A 19.88 mm push rod slides 30 mm in and out of this part, which must also hold the outer ring of the drive screw's 12 × 28 × 8 mm bearing against 800 N and keep spray and dust out. It is screwed to the front of a steel bracket, 12 mm thick, with a 32 mm bore and four M4 threads on a 40 mm circle; taking that front face as zero, the bore is free from 2 mm behind it and the bearing lies from 0.5 mm behind to 7.5 mm in front. A loose spacer ring, 20 × 28 × 1.5 mm, fills the gap behind the bearing and backs its outer ring when the screw is pushed rearward. The rod's rear end carries a 22 mm flange, 3 mm thick, that must come to a solid stop with its front at 44 mm; 300 units a year.

Bearing, stop and slide share one axis, so they are bored in one turned piece of 6061-T6. A 31.96 mm pilot, 1.8 mm long, centres it in the bracket. A 50 × 4 mm flange takes the four screws.

The bearing's seat is 28.04 mm and ends in a shoulder at 7.5 mm, which holds the outer ring when the screw is pulled forward. Round it the hub is 32 mm, with about 2 mm of wall: 800 N over 187 mm² is 4 MPa.

Next comes a 22.4 mm bore in which the rod's flange travels. At 44 mm it steps down to 20 mm, and that step is the solid stop. The 20 mm bore guides the rod for the last 23 mm, with 0.12 mm of play, and has a groove for an O-ring that wipes the rod. Past the hub the outside drops to 28 mm, since only the rod and its flange are inside.

The part in build123d (millimetres):

```python
"""Rod guide. z runs forward along the rod; the bracket's front face, the brief's zero, is at z = 135."""

from math import cos, radians, sin
from build123d import *

CLEARANCE = {3: 3.4, 4: 4.5, 5: 5.5, 6: 6.6, 8: 9, 10: 10.5, 16: 18}
BEARING_D = 32
SCREW_BEARING_D = 28
SCREW_BEARING_W = 8
GUIDE_SCREW = 4
PILOT_L = 10
COVER_GROOVE_W = 2.5
COVER_GROOVE_DEPTH = 1.55
BRACKET_Z = 123
BRACKET_T = 12
ROD_D = 20
ROD_Z = 179
GUIDE_END, GUIDE_D = 202, 28
GUIDE_HUB_D, GUIDE_HUB_END = 32, 145  # round the lead screw's bearing
GUIDE_FLANGE_D, GUIDE_FLANGE_T, GUIDE_CIRCLE, GUIDE_PILOT_L, WIPER_Z = 50, 4, 40, 1.8, 195
NUT_FLANGE_D = 22
SPACER_T = 1.5
UP = (Align.CENTER, Align.CENTER, Align.MIN)


def polar(radius, angle):
    return radius * cos(radians(angle)), radius * sin(radians(angle))


def on_circle(diameter, count, start=0):
    return [polar(diameter / 2, start + 360 * k / count) for k in range(count)]


def half_section(outline):
    with BuildSketch(Plane.XZ) as section:
        Polygon(*[(d / 2, z) for d, z in outline], align=None)
    return section.sketch


def groove(root_d, outer_d, z, width):
    return half_section([(root_d, z), (outer_d, z), (outer_d, z + width), (root_d, z + width)])


GUIDE_Z = BRACKET_Z + BRACKET_T  # the bracket's front face
GUIDE_HOLES = on_circle(GUIDE_CIRCLE, 4, 45)
SCREW_BEARING_Z = -PILOT_L - SPACER_T - SCREW_BEARING_W
PILOT_D, GUIDE_SEAT_D = BEARING_D - 0.04, SCREW_BEARING_D + 0.04  # both leave room for the anodising
GUIDE_SEAT_END = BRACKET_Z - SCREW_BEARING_Z
GUIDE_REAR = [(PILOT_D - 0.6, GUIDE_Z - GUIDE_PILOT_L), (PILOT_D, GUIDE_Z - GUIDE_PILOT_L + 0.3), (PILOT_D, GUIDE_Z), (GUIDE_FLANGE_D, GUIDE_Z)]
GUIDE_FRONT = [(GUIDE_FLANGE_D, GUIDE_Z + GUIDE_FLANGE_T - 0.5), (GUIDE_FLANGE_D - 1, GUIDE_Z + GUIDE_FLANGE_T), (GUIDE_HUB_D, GUIDE_Z + GUIDE_FLANGE_T),
               (GUIDE_HUB_D, GUIDE_HUB_END), (GUIDE_D, GUIDE_HUB_END + 2), (GUIDE_D, GUIDE_END - 1), (GUIDE_D - 2, GUIDE_END)]
GUIDE_BORE = [(GUIDE_SEAT_D, GUIDE_Z - GUIDE_PILOT_L), (GUIDE_SEAT_D, GUIDE_SEAT_END), (NUT_FLANGE_D + 0.4, GUIDE_SEAT_END), (NUT_FLANGE_D + 0.4, ROD_Z),
              (ROD_D, ROD_Z), (ROD_D, GUIDE_END - 0.5), (ROD_D + 1, GUIDE_END)]
WIPER_GROOVE_D = ROD_D + 2 * COVER_GROOVE_DEPTH + 0.2

with BuildPart() as guide:
    revolve(half_section([*GUIDE_REAR, *GUIDE_FRONT, *reversed(GUIDE_BORE)]))
    revolve(groove(ROD_D - 1, WIPER_GROOVE_D, WIPER_Z, COVER_GROOVE_W), mode=Mode.SUBTRACT)
    with Locations(*[(x, y, GUIDE_Z) for x, y in GUIDE_HOLES]):
        Cylinder(CLEARANCE[GUIDE_SCREW] / 2, GUIDE_FLANGE_T, align=UP, mode=Mode.SUBTRACT)

result = guide.part
```
